Tapioca pearls in syrup wait in upright plastic tubes, from which a pump draws 50 ml at a time. Each tube needs a lid.

1. The tube is 90 mm outside and 84 mm inside, sawn square at the top. Datum: its top end.
2. The lid keeps dust and splashes out, and can't slide off sideways.
3. Air must get in as each dose leaves.
4. Staff lift it off by hand to refill, several times a day, and must not need a tool or a turn.
5. It should not stand out beyond the tube, since the freezer's front is 33 mm behind the tube and the next tube 55 mm beside it.
6. Food contact, warm and moist, with hot washing.
7. 1,000 a year.

A plug lid held by its own weight, with three notches for the air, does all this without thread or seal. A spigot of 83.4 mm reaches 6 mm down into the 84 mm bore. The 0.3 mm gap all round lets the lid drop in on a sawn tube, yet keeps it from sliding. A plain flat rim would leave no sure way for air: it would lie on the tube's end all round, each dose would suck it down, and syrup or condensate in the joint could seal it. With 1 L of air over the pearls, a dose of 50 ml would then lower the pressure by about 5 kPa and hold the lid down with some 27 N. So three notches 3 mm wide and 1.5 mm deep, evenly spaced, run right across the rim's underside and on down the spigot. Stopped at the spigot, each would open only into the 0.3 mm gap, through less than 1 mm2, which a drop of syrup can close; carried on down it, each gives the air some 4 mm2 all the way. They open sideways under the rim, so that what falls on the lid doesn't fall into them.

The rim is 90 mm across, flush with the tube, and 4 mm high. That edge is all there is to grip, which is the price of not standing out. A 1 mm chamfer breaks its top corner, and another on the spigot leads it in.

Acetal takes little water, stands hot washing and turns cleanly. At 1,000 a year the lid is turned from bar and its notches are milled with a 3 mm cutter, with no mould to pay for. It is left solid, about 80 g: no hollow to trap syrup, and enough weight to stay put.

The model, in OpenSCAD:

```openscad
// Topping lid.

$fn = 192;
eps = 0.01;

TOPPING_D = 90;
// width, height into the rim, and reach inward from the rim's edge
NOTCH_W = 3;
NOTCH_H = 1.5;
NOTCH_IN = 4.8;

r = TOPPING_D / 2;

// A slot along x, centred on the origin, with round ends.
module slot(length, width) {
    hull()
        for (side = [-1, 1])
            translate([side * (length - width) / 2, 0])
                circle(d = width);
}

module lid() {
    difference() {
        rotate_extrude()
            polygon([
                [0, -6], [r - 4.3, -6], [r - 3.3, -5], [r - 3.3, 0],
                [r, 0], [r, 3], [r - 1, 4], [0, 4]
            ]);

        // notches let air in under the rim and down past the spigot
        for (angle = [0, 120, 240])
            rotate([0, 0, angle])
                translate([r, 0, -6 - eps])
                    linear_extrude(height = 6 + NOTCH_H + eps)
                        slot(2 * NOTCH_IN, NOTCH_W);
    }
}

lid();
```
